A robot's turning waist needs a hard stop just past each end of its range. The dog hangs under the turret and meets a fixed post. Heights count from the arm's mounting face, radii from the waist's axis.

- Turret: a pocket 72.2 mm wide with its ceiling at 94, and two M12 threads 46 apart at radius 162.
- Post: 20 wide, from radius 145.5 to 170.5, top at 62. It stands opposite the dog's zero position.
- At 171 degrees either way a polyurethane pad, 24 long, 20 high and 6 thick, must lie flat between dog and post.
- After a crash at full speed the post bends and is renewed; the dog is not. Up to 50 kN may pass before the post gives way.
- Screw heads below reach a height of 36.
- Room from radius 130 to 205.
- 200 a year, indoors.

Stopping 9 degrees short of half a turn means each flank must lean 9 degrees for its pad to lie flat. That makes the blade a wedge: about 13 mm wide at radius 144 and 25 at radius 180.

The blade reaches from 64 down to 42, which holds the 20 mm pad level with the post's top and clears the screw heads by 6. At 50 kN the force acts 12 mm below the root, so 600 N m meet a section modulus of about 1,800 mm³. That is some 330 MPa, nearly all that S355 has. 42CrMo4, which is sold quenched and tempered, leaves a good margin.

Above the blade is a block 72 wide and 30 thick. Its top fits the turret's pocket, so the pocket's sides take the push and the two M12 screws keep the block from tipping. Their heads are sunk 13 mm, just inside the underside.

At this number it is milled from a block in two set-ups, then painted.

CAD program (FreeCAD, mm):

```python
"""Waist dog."""

import FreeCAD as App
import Part
from FreeCAD import Vector

BACK = Vector(0, 1, 0)
CLEAR = {3: 3.4, 4: 4.5, 5: 5.5, 6: 6.6, 8: 9, 10: 11, 12: 13.5, 16: 17.5}


def both(size):
    return (-size, size)


RIM_UNDER = 86
STOP_POST = 20
STOP_TOP = 62
STOP_ANGLE = 171
BUFFER = (24, 20, 6)  # a polyurethane pad: length, width, thickness
DOG_W = 72
DOG_Y = (144, 180)
DOG_Z = (STOP_TOP - BUFFER[1], STOP_TOP + 2, RIM_UNDER + 8)
DOG_HOLES = [Vector(x, sum(DOG_Y) / 2, DOG_Z[1]) for x in both(23)]
DOG_SINK = (20, 13)  # counterbore: diameter, depth


def round_corners(solid, r):
    """Rounds the upright edges of a prism."""
    upright = [e for e in solid.Edges if abs(e.Vertexes[0].Z - e.Vertexes[-1].Z) > 1]
    return solid.makeFillet(r, upright)


DOG_FACE = App.Placement(Vector(0, 0, 0), App.Rotation(Vector(0, 0, 1), STOP_ANGLE - 180)) * App.Placement(
    Vector(-(STOP_POST / 2 + BUFFER[2]), 0, 0), App.Rotation()
)  # each pad lies flat on the post when they meet


def dog_blade():
    """The dog's blade, a wedge."""
    origin, along = DOG_FACE.Base, DOG_FACE.Rotation.multVec(BACK)
    right = [Vector(origin.x + (y - origin.y) * along.x / along.y, y, DOG_Z[0]) for y in DOG_Y]
    points = right + [Vector(-p.x, p.y, p.z) for p in right[::-1]]
    face = Part.Face(Part.makePolygon(points + points[:1]))
    return round_corners(face.extrude(Vector(0, 0, DOG_Z[1] - DOG_Z[0])), 1)


slab = Part.makeBox(DOG_W, DOG_Y[1] - DOG_Y[0], DOG_Z[2] - DOG_Z[1], Vector(-DOG_W / 2, DOG_Y[0], DOG_Z[1]))
dog = round_corners(slab, 1).fuse(dog_blade()).removeSplitter()

for p in DOG_HOLES:
    dog = dog.cut(Part.makeCylinder(CLEAR[12] / 2, DOG_Z[2] - DOG_Z[1], p))
    dog = dog.cut(Part.makeCylinder(DOG_SINK[0] / 2, DOG_SINK[1], p))

result = dog
Part.show(result)
```
